A removable lid on an aircraft's fuselage needs a firm anchor for each of its screws. The anchor stands on the flat top of an aluminium rail, 9 mm wide, whose outer edge lies just inside the lid. The lid is a 2 mm plastic shell that leans inward by 3.5° towards its top. An M3 × 8 screw passes square through it, 6.7 mm above the rail, and reaches 5.2 mm past the lid's inner face. Air suction on the lid pulls each anchor upward with about 13 N, and the lid comes off often for service. We need 720 a year.

The anchor needs a metal thread for repeated use and a flat foot for the rail. I saw it from 19.05 × 12.7 mm 6061-T6 flat bar, so four faces come finished and only the two ends are cut.

One end is square. The other is sawn at 3.5° to follow the lid, and the M3 thread runs square to that face. The block is 7 mm deep at the screw, so it stays within the 9 mm rail. It stands 0.35 mm inside the lid, which leaves 4.8 mm of screw in the thread.

The foot is about 19 × 7 mm and is bonded to the rail. At 13 N the glue sees 0.09 MPa on average. The lid pulls about 4.7 mm outside the foot's middle, which adds 0.35 MPa at the foot's outer edge. That makes 0.44 MPa, still little for structural epoxy. At 720 a year, a saw cut and one tapping jig are quicker than milling each block.

CAD program (FreeCAD, mm):

```python
"""Lid block. Its foot, on the rail's top, lies at y = -6.8."""

import math
import FreeCAD as App
import Part
from FreeCAD import Vector

SEAM_Z = 322
SHELL = 2
LONGERON_T = 6.35
LID_Z, LID_BAR, LID_LEAN, LID_INSET = 332, (19.05, 12.7), 3.5, SHELL + 0.35


def rod(start, way, d, length):
    return Part.makeCylinder(d / 2, length, Vector(*start), Vector(*way))


LID_FOOT = SEAM_Z + LONGERON_T / 2 - LID_Z
LID_YS, LID_DEPTH, LID_DIP = (LID_FOOT, LID_FOOT + LID_BAR[1]), 7, -LID_INSET * math.tan(math.radians(LID_LEAN))

lean = math.tan(math.radians(LID_LEAN))
# z looks out, y up
x = -LID_BAR[0] / 2
points = [Vector(x, y, -LID_DEPTH) for y in LID_YS]
points += [Vector(x, y, -lean * (y - LID_DIP)) for y in LID_YS[::-1]]
profile = Part.Face(Part.makePolygon(points + points[:1]))
part = profile.extrude(Vector(LID_BAR[0], 0, 0))
part = part.cut(rod((0, LID_DIP + lean, 1), (0, -lean, -1), 3, 2 * LID_DEPTH))

result = part
Part.show(result)
```
